Its job is to clamp the outer rings of a bearing pair into an aluminium block and to carry a shaft seal. Sizes in mm, from the screw's axis and the block's face.

The outer rings are 22 in diameter and stand 0.6 proud of the face. The block has four M3 threads on a 20.5 square; each screw pulls 800 N. Thrust on the bearings reaches 510 N outward. The seal is 13 x 19 x 3 and runs on a 13 mm spacer that extends from 0.6 to 6.6 off the face.

Around all this lies a motor plate, 10 thick, with a window 28.3 high and 29.8 long, corners 3.5 in radius. During belt tensioning it must slide 1.5 lengthwise while this part keeps it level. Screw heads, 1.7 high, stay inside the window. Dry, indoors, 1,500 a year.

A flat plate with holes is laser work. Mild steel S235 is stiff enough in the small space and is zinc plated; the seal's seat is reamed after cutting.

The plate is 28 square with 3.5 mm corners. That leaves 0.3 mm of play in the window's height, so the motor plate is guided, and 1.8 mm in its length, enough for the 1.5 mm of travel.

The 19 mm hole does two jobs: it holds the seal, and its rim bears on the outer 1.5 mm of the bearing's ring. Because the ring stands 0.6 proud, the plate touches only the ring and clamps it with 4 x 800 = 3,200 N, six times the thrust.

The screws pull outside the ring and so bend the plate. At 4.76 mm thickness I estimate 135 MPa, still to be tested, against a yield of 235 MPa. The thickness also takes the full 3 mm seal, and the screw heads end about 3 mm below the motor plate's outer face.

The part in OpenSCAD (millimetres):

```openscad
// Retainer. z = 0 is the side that bears on the ring, 0.6 off the block's face; z points away from the block.

$fn = 96;

retainer_w = 28;
retainer_r = 3.5;
retainer_t = 4.76;
retainer_holes = 20.5;
retainer_hole_d = 3.2;
seal_d = 19;

eps = 0.01;

module rounded_square(w, r) {
    offset(r = r)
        square(w - 2 * r, center = true);
}

difference() {
    linear_extrude(height = retainer_t)
        rounded_square(retainer_w, retainer_r);

    translate([0, 0, -eps])
        cylinder(h = retainer_t + 2 * eps, d = seal_d);

    for (x = [-1, 1], y = [-1, 1])
        translate([x * retainer_holes / 2, y * retainer_holes / 2, -eps])
            cylinder(h = retainer_t + 2 * eps, d = retainer_hole_d);
}
```
